- Joins a thumb and its swing servo to the end of a robot palm. Datum: middle of the palm's underside; y out of the palm, z up.
- Palm: two 4.3 mm holes at (-45, ±21), 3.4 mm deep. The end face starts at x -50.5 and leans outward by 9°; ties 2.5 mm wide pass just outside y ±29.5, at 9.5 and 24 mm above the finger module's foot, which lies at z 4.6 here.
- Servo, output down, axis (-69.15, 10.15): case 19.7 × 40.7 mm, centred on y 0; tabs rest at z 26.4, holes 10 × 48.5 mm apart; under each tab runs a rib along y, 1.4 mm wide and up to 2 mm high.
- Its crank, z -2.5 to 10, has an eight-sided hub 25 mm across flats and a 34 mm arm, and sweeps from 263° to 125° on the side away from the palm.
- Rubber hinge: round edge 9.5 mm, web 7 mm leaving toward -x, centre (-41, 66), z 17 to 53; goes in from above.
- An M8 bolt, head 14 mm, draws out along x at z -15.
- Loads: servo 1.1 N m; thumb 10 N, 130 mm from the hinge. Two a year.

The thumb's force twists the part with 10 × 0.13 = 1.3 N m, and the servo adds 1.1 N m. Both end in one PLA print, so the crank's distance to the hinge stays fixed. It prints with the keyhole upright, with support under the servo's shelves.

A foot 9 mm deep reaches under the palm and carries two pegs; ties draw the upright wall against the leaning end face. The servo hangs between two shelves 6 mm thick, clear of the crank. A recess gives hub and arm room at the start of their sweep.

A beam 20 mm deep runs out to the post. The post measures 14.5 × 18 mm, which leaves 2.5 mm of wall behind the 9.5 mm keyhole. The keyhole is open at the top, and small barbs inside it bite into the rubber. A V-shaped notch under the foot lets the bolt's head out; without it the head would catch by 1 mm.

The part in build123d (millimetres):

```python
"""Thumb adapter. Goes on either end of the palm when printed mirrored."""

import math
from build123d import *

PLAY = 0.3  # a side, between prints that slide
KEY_BARB = 0.5
ST29_PILOT = 2.3
TIE_SLOT = 1.3
TIE_SLOT_W = 4.0
SERVO_L = 40.7
SERVO_W = 19.7
SERVO_END = 10.2
SERVO_MID = SERVO_L / 2 - SERVO_END
TAB_Z, TAB_T, TAB_SPAN = 27.0, 2.6, 54.0
TAB_HOLES = [(x, y) for y in (-24.25, 24.25) for x in (-5, 5)]  # about the middle of the case
TAB_RIB_W, TAB_RIB_H = 1.4, 2.0
HORN_UNDER = 43.5
PALM_T, PALM_D, SPLAY, FAN_R = 10.0, 66.0, 9, 220.0  # the three modules fan out from one point
PEG_H = 3.0
END_PEG_D, END_PEG_X, END_PEG_Y = 4.0, 45.0, 21.0  # the palm has holes for these pegs at both ends, so the thumb changes sides
CRADLE_W = 34.0
WALL_OUT = 29.5
TIE_ZS = (9.5, 24.0)
ADAPTER_X, ADAPTER_FOOT, ADAPTER_TOP, BEAM_TOP, SHELF_T = -59.0, -9.0, 40.0, 11.0, 6.0
THUMB_Y, THUMB_T = 66.0, 18.0
KEY_D = 9.5
KEY_SPAN = 31.0
SWING_WEB = 7.0
POST_KEY_X, POST_W, SWING_Z, SWING_H = -41.0, 14.5, 17.0, 2 * THUMB_T
CRANK_AXIS, THUMB_SERVO_Z = (ADAPTER_X - PLAY - SERVO_W / 2, SERVO_MID), 56.0
CRANK_R = 34.0
CRANK_POSE = 263
CRANK_HUB = 25.0
UP = (Align.CENTER, Align.CENTER, Align.MIN)
X = Vector(1, 0, 0)
Z = Vector(0, 0, 1)


def sin(degrees):
    return math.sin(math.radians(degrees))


def cos(degrees):
    return math.cos(math.radians(degrees))


def polar(r, angle, at=(0, 0)):
    return at[0] + r * cos(angle), at[1] + r * sin(angle)


def facing(at, out, x=None):
    """A place whose z points along `out`."""
    return Plane(origin=at, z_dir=out, x_dir=x).location


def module(side):
    """Where a finger module stands on the palm: -1 beside the thumb, 0 in the middle, 1 outside."""
    return Pos(0, 0, PALM_T - FAN_R) * Rot(0, SPLAY * side, 0) * Pos(0, 0, FAN_R)


def outline(points):
    return upward_face(Wire.make_polygon([(x, y, 0) for x, y in points]))


def upward_face(wire):
    face = Face(wire)
    return face if face.normal_at().Z > 0 else -face


def lobe(a, ra, b, rb):
    """Two circles and the band that touches both."""
    way = math.degrees(math.atan2(b[1] - a[1], b[0] - a[0]))
    turn = math.degrees(math.acos((ra - rb) / math.dist(a, b)))
    with BuildSketch() as s:
        add(outline([polar(ra, way - turn, a), polar(rb, way - turn, b), polar(rb, way + turn, b), polar(ra, way + turn, a)]))
        for at, r in ((a, ra), (b, rb)):
            with Locations(at):
                Circle(r)
    return s.sketch


def slab(sketch, z0, z1, plane=Plane.XY, mode=Mode.ADD):
    """Extrudes a sketch between two heights over a plane."""
    extrude(plane.offset(z0) * sketch, z1 - z0, dir=plane.z_dir, mode=mode)


def boss(at, along, d, height, mode=Mode.ADD):
    with Locations(facing(at, along)):
        Cylinder(d / 2, height, align=UP, mode=mode)


def hole(at, along, d, depth):
    boss(at, along, d, depth, Mode.SUBTRACT)


def peg(place, d, height):
    with Locations(place):
        Cylinder(d / 2, height - 0.6, align=UP)
    with Locations(place * Pos(0, 0, height - 0.6)):
        Cone(d / 2, d / 2 - 0.6, 0.6, align=UP)


def tab_ribs(place, room=0.0, mode=Mode.ADD):
    """The ribs on a standard servo's two tabs, or their slots in its seat. The place lies midway between the tabs, on their output side."""
    root, end, half = SERVO_L / 2, TAB_SPAN / 2 + room, TAB_RIB_W / 2 + room
    for s in (-1, 1):
        side = outline([(s * root, -TAB_T), (s * end, -TAB_T), (s * end, room), (s * root, TAB_RIB_H + room)])
        slab(side, -half, half, Plane(place * Plane.YZ.location), mode)


CRANK_PIN = polar(CRANK_R, CRANK_POSE, CRANK_AXIS)
THUMB_BACK, THUMB_FRONT = THUMB_Y - THUMB_T / 2, THUMB_Y + THUMB_T / 2
PALM_END = CRADLE_W / 2 / cos(SPLAY) + (FAN_R - PALM_T) * sin(SPLAY) / cos(SPLAY)


def tie_slot(place, size):
    """A slot just outside each cradle wall; size: along x and along z of the place."""
    for s in (-1, 1):
        with Locations(place * Pos(0, s * (WALL_OUT + TIE_SLOT / 2), 0)):
            Box(size[0], TIE_SLOT, size[1], mode=Mode.SUBTRACT)


def dog_bone(web, room=0.0):
    """The section of a flexure, from one keyhole at the origin along x."""
    with BuildSketch() as s:
        with Locations((0, 0), (KEY_SPAN, 0)):
            Circle(KEY_D / 2 + room)
        with Locations((KEY_SPAN / 2, 0)):
            Rectangle(KEY_SPAN, web + 2 * room)
    return s.sketch


def keyhole_barbs(place, flexures=1, angles=(-125, -70, 70, 125)):
    """Barbs bite into each flexure from all sides, too short to spread the keyhole."""
    for k in range(flexures):
        for a in angles:
            with Locations(place * Rot(0, 0, a) * facing((KEY_D / 2 + 0.3, 0, (k + 0.5) * THUMB_T), -X)):
                Cone(1.6, 0.6, KEY_BARB + 0.3, align=UP)


SWING_FLEXURE = Pos(POST_KEY_X, THUMB_Y) * Rot(0, 0, 180)

edge, shelf = PALM_D / 2, THUMB_SERVO_Z - TAB_Z - TAB_T
top = (-PALM_END - ADAPTER_TOP * sin(SPLAY) / cos(SPLAY), ADAPTER_TOP)
foot_x, out = -END_PEG_X + 5, ADAPTER_X - PLAY - SERVO_W
with BuildPart() as p:
    slab(outline([(ADAPTER_X, ADAPTER_FOOT), (foot_x - 3, ADAPTER_FOOT), (foot_x, ADAPTER_FOOT + 3), (foot_x, 0),
                  (-PALM_END, 0), top, (ADAPTER_X, ADAPTER_TOP - 1)]), -edge, edge, Plane.XZ)
    # the release bolt draws out here
    slab(outline([(-13, ADAPTER_FOOT), (13, ADAPTER_FOOT), (0, ADAPTER_FOOT + 13)]), ADAPTER_X, foot_x, Plane.YZ, Mode.SUBTRACT)
    # room for horn and crank
    slab(lobe(CRANK_AXIS, CRANK_HUB / 2 / cos(22.5) + 0.6, CRANK_PIN, 7), ADAPTER_FOOT, THUMB_SERVO_Z - HORN_UNDER + 0.6,
         mode=Mode.SUBTRACT)
    for y in (-END_PEG_Y, END_PEG_Y):
        peg(Pos(-END_PEG_X, y, 0), END_PEG_D, PEG_H)
    for s in (-1, 1):
        slab(outline([(ADAPTER_X, shelf), (out, shelf), (out, shelf - SHELF_T), (ADAPTER_X - 5, shelf - SHELF_T),
                      (ADAPTER_X, shelf - SHELF_T - 5)]), s * (SERVO_L / 2 + PLAY), s * 28.5, Plane.XZ)
    for x, y in TAB_HOLES:
        hole((CRANK_AXIS[0] + x, y, shelf), -Z, ST29_PILOT, 9)
    tab_ribs(facing((CRANK_AXIS[0], 0, shelf), -Z, X), PLAY, Mode.SUBTRACT)
    x0, x1 = POST_KEY_X - POST_W / 2, POST_KEY_X + POST_W / 2
    slab(outline([(ADAPTER_X, edge - 1), (foot_x, edge - 1), (x1, THUMB_BACK + 3), (x0, THUMB_BACK + 3),
                  (ADAPTER_X, edge + 12)]), ADAPTER_FOOT, 0)
    slab(outline([(ADAPTER_X, edge - 1), (-PALM_END - 2.5, edge - 1), (-PALM_END - 2.5, edge + 2), (x1 - 4, THUMB_BACK + 3),
                  (x0, THUMB_BACK + 3), (ADAPTER_X, edge + 12)]), 0, BEAM_TOP)
    with BuildSketch(Plane.XY.offset(ADAPTER_FOOT)) as post:
        with Locations((POST_KEY_X, THUMB_Y)):
            Rectangle(POST_W, THUMB_T)
        chamfer(post.vertices(), 3)
    extrude(amount=SWING_Z + SWING_H - ADAPTER_FOOT)
    slab(outline([(THUMB_FRONT - 6, ADAPTER_FOOT), (THUMB_FRONT, ADAPTER_FOOT), (THUMB_FRONT, ADAPTER_FOOT + 7)]), x0, x1,
         Plane.YZ, Mode.SUBTRACT)
    slab(SWING_FLEXURE * dog_bone(SWING_WEB), SWING_Z, SWING_Z + SWING_H, mode=Mode.SUBTRACT)
    keyhole_barbs(SWING_FLEXURE * Pos(0, 0, SWING_Z), 2)
    for z in TIE_ZS:
        tie_slot(module(-1) * Pos(-CRADLE_W / 2 - 5, 0, z), (12, TIE_SLOT_W))

result = p.part
```
